The wheels of our sewer crawler are each held by one central screw in a round recess, and that recess fills with grit. Design a cover for it that a fitter can put on by hand and take off with a screwdriver.

Datum is the wheel's outer face, depths inward. The recess is 35 mm in diameter and 8 deep, with a 0.5 mm chamfer at its mouth. Round it the face is flat out to 48 mm in diameter. A groove of 36.2 mm diameter runs round it from 5.5 to 7.5 deep. On the floor lies a washer 20 across and 1.5 thick, and on that a screw head 9.5 across that reaches up to 3.75 deep. The cover may stand up to 4 mm proud of the face. It sees sewage, -10 to 50 °C and scraping along pipe walls. Volume is 1,600 a year.

A snap cover needs a tough plastic that bends often and ignores sewage, and 1,600 a year justify a tool, so it is injection moulded in PP. It must be the impact copolymer, as plain PP turns brittle near 0 °C.

The dome is 42 mm across, so its lip rests on the wheel's face, and 3.2 mm high with a smooth crown that slides along a wall. Four fingers, 9 mm wide and tapering from 1 to 0.7 mm, reach 7.3 mm down, outside the washer and short of the floor.

Each finger has a bead that would stand 0.3 mm behind the recess's edge if the finger were straight. Its back slopes at 45 degrees and bears on the edge of the groove. If it only touched that edge, with the finger unbent, nothing would pull, and any error in groove or moulding could leave the cover loose. So the beads sit 0.1 mm higher than that: each finger stays bent by 0.1 mm, pulls the lip down and takes up as much error, and 0.2 mm of its bead stays behind the edge. The lead-in is 25 degrees, so it goes on more easily than it comes off. As a flat strip, the finger would strain by 1.5 x 1 x 0.3 / 5.7² = 1.4 % on the way in. But it is curved across its width, and its inner edges lie 0.92 mm from the neutral axis instead of 0.5, which makes it 2.5 %. PP takes some 4 % when it is bent now and then. A third of the strain, 0.8 %, stays while the cover is on; PP relaxes under it, so the pull weakens with time.

Between two fingers a slot 6 mm wide and 0.8 mm high under the lip takes the screwdriver. The dome roofs it over. If the slot ran on into the recess, it would leave a gap 0.8 mm high and some 6 mm wide, through which grit would wash in. So it has a straight end 19 mm from the axis. The recess's mouth is 36 mm across with its chamfer, so behind the slot the lip still lies on 1 mm of the face. This is why the dome is 42 mm across: a blade gets nearly 2 mm under it, where a dome of 38 mm would leave it nothing.

The part in build123d (millimetres):

```python
"""Hub cap. A shallow dome that lies on the wheel's face; the beads of its four fingers hook behind the edge of the recess's groove."""

import math
from build123d import *

EDGE, BREAK = 0.5, 0.3  # fillets at the fingers' roots, inside and outside


def grid(dx, dy, x=0, y=0):
    return [(x + i * dx / 2, y + j * dy / 2) for i in (-1, 1) for j in (-1, 1)]


RECESS_D = 35
CATCH = (5.5, 7.5)
CAP_D, CAP_LIP, CAP_DOME, CAP_ROOF = 42, 1.8, 3.2, 1.3
CAP_FINGER, CAP_WALL, CAP_TIP, CAP_SKIRT, CAP_PLAY = 9, 1, 0.7, 7.3, 0.3  # four tapered fingers: some 15 N on, 35 N off
CAP_BEAD, CAP_LAND, CAP_LEAD = 0.3, 0.3, 25  # the bead's back slopes at 45 degrees
CAP_PULL = 0.1  # the beads sit so much higher, and keep the fingers bent by as much
CAP_NOTCH = (19, 6, 0.8)  # roofed slot between two fingers, for a screwdriver: its end from the axis, on the wheel's face, width, height
HIGH = (Align.CENTER, Align.CENTER, Align.MAX)


def corner(sketch, point):
    return sketch.vertices().sort_by_distance((*point, 0))[0]


CAP_SKIRT_R = (RECESS_D - CAP_PLAY) / 2
CAP_TIP_R = RECESS_D / 2 - CAP_BEAD


def hub_cap_hollow():
    """The room under the dome and between the fingers."""
    root, crown = (CAP_SKIRT_R - CAP_WALL, CAP_LIP / 2), (0, CAP_DOME - CAP_ROOF)
    with BuildPart() as hollow:
        with BuildSketch(Plane.XZ) as section:
            with BuildLine():
                Polyline(crown, (0, -CAP_SKIRT), (CAP_TIP_R - CAP_TIP, -CAP_SKIRT), root)
                TangentArc(crown, root, tangent=(1, 0))
            make_face()
            fillet(corner(section, root), EDGE)
        revolve(axis=Axis.Z)
    return hollow.part


r, bead, draft = CAP_D / 2, RECESS_D / 2 + CAP_BEAD, 0.1
root, crest = (CAP_SKIRT_R, 0), CAP_PULL - CATCH[0] - CAP_BEAD
lead = crest - CAP_LAND - (bead - CAP_TIP_R) / math.tan(math.radians(CAP_LEAD))
with BuildPart() as cap:
    with BuildSketch(Plane.XZ) as section:
        with BuildLine():
            TangentArc((0, CAP_DOME), (r - draft, CAP_LIP), tangent=(1, 0))
            Polyline((r - draft, CAP_LIP), (r, 0), root, (CAP_SKIRT_R, crest + bead - CAP_SKIRT_R), (bead, crest), (bead, crest - CAP_LAND),
                     (CAP_TIP_R, lead), (0, lead), (0, CAP_DOME))
        make_face()
        fillet(corner(section, root), BREAK)
    revolve(axis=Axis.Z)
    add(hub_cap_hollow(), mode=Mode.SUBTRACT)
    with Locations(grid(CAP_FINGER + r, CAP_FINGER + r)):
        Box(r, r, CAP_SKIRT, align=HIGH, mode=Mode.SUBTRACT)
    with Locations(Rot(0, 0, 45) * Pos(CAP_NOTCH[0], 0)):
        Box(r, CAP_NOTCH[1], CAP_NOTCH[2], align=(Align.MIN, Align.CENTER, Align.MIN), mode=Mode.SUBTRACT)

result = cap.part
```
